Three cameras in the rover's head must stay in line with one another, the outer two as a stereo pair, whatever the nylon housing does. Please design what holds them. Zero is the middle lens axis at the inside of the housing's face; x is across, z up, depth backwards.

The lens axes are at (0, 0) and (±45, −3). Each camera is 34 mm square, and its front wall must sit at depth 25. A lens ring 29 mm across stands 4.3 mm forward from that wall, and the lens must seat on the ring alone. The front wall has M3 threads 13.5 mm out from the axis in both directions, at all four corners. Lens barrels are 32 mm across. Two lugs inside the housing, one at each side, leave 127 mm between them from depth 8 to 42.

The housing offers four M3 screws through its face, at (±24, 18) and (±24, −22). Each camera with its lens weighs 95 g. Driving shakes it. Two a year.

If each camera hung on the nylon face, any creep there would turn one against another. So all three sit on one flat aluminium bar, and the face only carries that bar. I mill it from solid 6061, legs and all: screwed-on legs would add four joints that could shift.

The bar is 4 mm thick, with its rear face at depth 25. The lens ring is 4.3 mm long, so it stands 0.3 mm through and the lens seats on the ring, not on the bar. The holes are 29.1 mm. Two countersunk screws on a diagonal hold each camera, with their heads flush in the bar's front.

Four legs, 7 mm across and 21 long, reach forward to the face and are tapped M3. At x = ±24 they stand between the barrels with more than 8 mm to spare. The outline, 126 by 48 mm, just takes in the legs and the camera screws, and passes between the housing's lugs with 0.5 mm on each side. The rear is faced last, in one cut, so all three cameras share a plane.

The model, in build123d:

```python
"""Camera bar. One stiff bar keeps the three cameras in line; its four legs reach the head's face.

y = 0 is the bar's front face, at the brief's depth 21, and +y runs backwards; the middle lens axis is at z = 642.
"""

from build123d import *

PITCH = {2.5: 0.45, 3: 0.5, 4: 0.7, 5: 0.8, 8: 1.25}
CLEAR = {2.5: 2.9, 3: 3.4, 4: 4.5, 5: 5.5}
SINK = 2.24  # ISO 10642 head across, in diameters
FACE_Y = -381
LENSES = [(-45, 639), (0, 642), (45, 639)]
FACE_SCREWS = [(24, 660), (24, 620)]
BAR_Y = -357
BAR_T = 4
CAMERA_SCREW = 13.5
MOUNT_D = 29
UP, DOWN = (Align.CENTER, Align.CENTER, Align.MIN), (Align.CENTER, Align.CENTER, Align.MAX)


def both(half):
    """A whole outline from its +x half."""
    return [*half, *((-x, *rest) for x, *rest in reversed(half) if x)]


def pairs(half):
    return [(s * x, z) for x, z in half for s in (-1, 1)]


def outline(points, plane=Plane.XY, radius=0):
    """A polygon; a third number rounds that corner, and radius rounds the others."""
    flat = [p[:2] for p in points]
    if sum(a[0] * b[1] - a[1] * b[0] for a, b in zip(flat, flat[1:] + flat[:1])) < 0:
        flat.reverse()
    with BuildSketch(plane) as sketch:
        Polygon(*flat, align=None)
        for p in points:
            if r := p[2] if len(p) > 2 else radius:
                fillet(sketch.vertices().sort_by_distance((p[0], p[1], 0))[0], r)
    return sketch.sketch


def drilled(d, depth):
    Cylinder(d / 2, depth, align=DOWN, mode=Mode.SUBTRACT)


def tapped(m, depth):
    """A blind thread with its core hole three pitches deeper."""
    drilled(m, depth)
    drilled(m - PITCH[m], depth + 3 * PITCH[m])


def countersunk(m, depth):
    with Locations((0, 0, 0.1)):
        drilled(CLEAR[m], depth + 0.1)
        Cone(m / 2, SINK * m / 2 + 0.1, (SINK - 1) * m / 2 + 0.1, align=DOWN, mode=Mode.SUBTRACT)


def camera_screws():
    return [(x + s * CAMERA_SCREW, z + s * CAMERA_SCREW * (1 if x >= 0 else -1)) for x, z in LENSES for s in (-1, 1)]


(x, high), (_, low), reach = *FACE_SCREWS, BAR_Y - FACE_Y - 3
with BuildPart() as bar:
    extrude(outline(both([(x + 5, high + 4), (63, high - 2), (63, low + 1), (x + 5, low - 4)]), Plane.XZ, 3), -BAR_T)
    with Locations(Plane.XZ):
        with Locations(*pairs(FACE_SCREWS)):
            Cylinder(3.5, reach, align=UP)
        with Locations(*LENSES):
            drilled(MOUNT_D + 0.1, BAR_T)
        with Locations(*camera_screws()):
            countersunk(3, BAR_T)
    with Locations(Plane.XZ.offset(reach)), Locations(*pairs(FACE_SCREWS)):
        tapped(3, 8)

result = bar.part
```
